A high-pressure water tube leaves the top of a waterjet head's drive housing through a ball bearing. The bush fills the space between tube and bearing.
- Tube: 6.35 mm diameter, upright, turning at up to 60 rpm. It is slid through from below after the bush is in place.
- Bearing: bore 9 mm, width 7 mm. The inner ring's face is 13.8 mm across, and the bush must not touch anything outside it.
- The bush turns with the tube and the inner ring, and goes in from above.
- Joints higher up may weep. None of that water may run down the tube into the drive.
- A gland nut on the tube begins 11.5 mm above the bearing.
- The bush only guides; the water's thrust is taken elsewhere.
- Make 200 a year.

Two jobs meet here: centring the tube and sealing on it. The bush is turned from 304 stainless, as weeping water reaches it.

Its shank is 9.005 mm, a k5 seat that is pressed into the inner ring, and is as long as the bearing. The 6.5 mm bore lets the tube slide through with 0.15 mm of play.

The shank's wall is only 1.25 mm, and an O-ring groove would leave about half of that. The groove therefore sits in a collar above the bearing, 11.5 mm across and 2.5 mm high. The collar also stops the bush at the right depth and stays within the 13.8 mm face, so it rubs on nothing that stands still.

The groove is 7.9 mm in diameter. Over the tube that leaves 0.78 mm for a 1 mm cord, a squeeze of 22 %. The mouth above it is opened to 7.2 mm, so the O-ring has only a low lip to pass.

The model, in CadQuery:

```python
"""Guide bush. Turns with the water tube. The O-ring in its collar keeps what the joints above may weep out of the drive.
Z runs up the tube from the bearing's lower face."""

import cadquery as cq

LEAD_IN = 0.5
GUIDE_BORE = 9
GUIDE_W = 7
SHAFT_FIT = 0.005
GUIDE_COLLAR_D, GUIDE_COLLAR_H, GUIDE_MOUTH = 11.5, 2.5, 7.2
GUIDE_GROOVE = (7.9, 1.3)
GUIDE_SEAL = 8.3
GLAND_BORE = 6.5


inside, r, collar = GLAND_BORE / 2, (GUIDE_BORE + SHAFT_FIT) / 2, GUIDE_COLLAR_D / 2
top, mouth = GUIDE_W + GUIDE_COLLAR_H, GUIDE_MOUTH / 2
groove_d, groove_w = GUIDE_GROOVE

bush = (
    cq.Workplane("XZ")
    .polyline([
        (inside + LEAD_IN / 2, 0),
        (r - LEAD_IN / 2, 0),
        (r, LEAD_IN),
        (r, GUIDE_W),
        (collar, GUIDE_W),
        (collar, top),
        (mouth, top),
        (mouth, GUIDE_SEAL + groove_w / 2),
        (groove_d / 2, GUIDE_SEAL + groove_w / 2),
        (groove_d / 2, GUIDE_SEAL - groove_w / 2),
        (inside, GUIDE_SEAL - groove_w / 2),
        (inside, LEAD_IN / 2),
    ])
    .close()
    .revolve(360, (0, 0), (0, 1))
)

result = bush
```
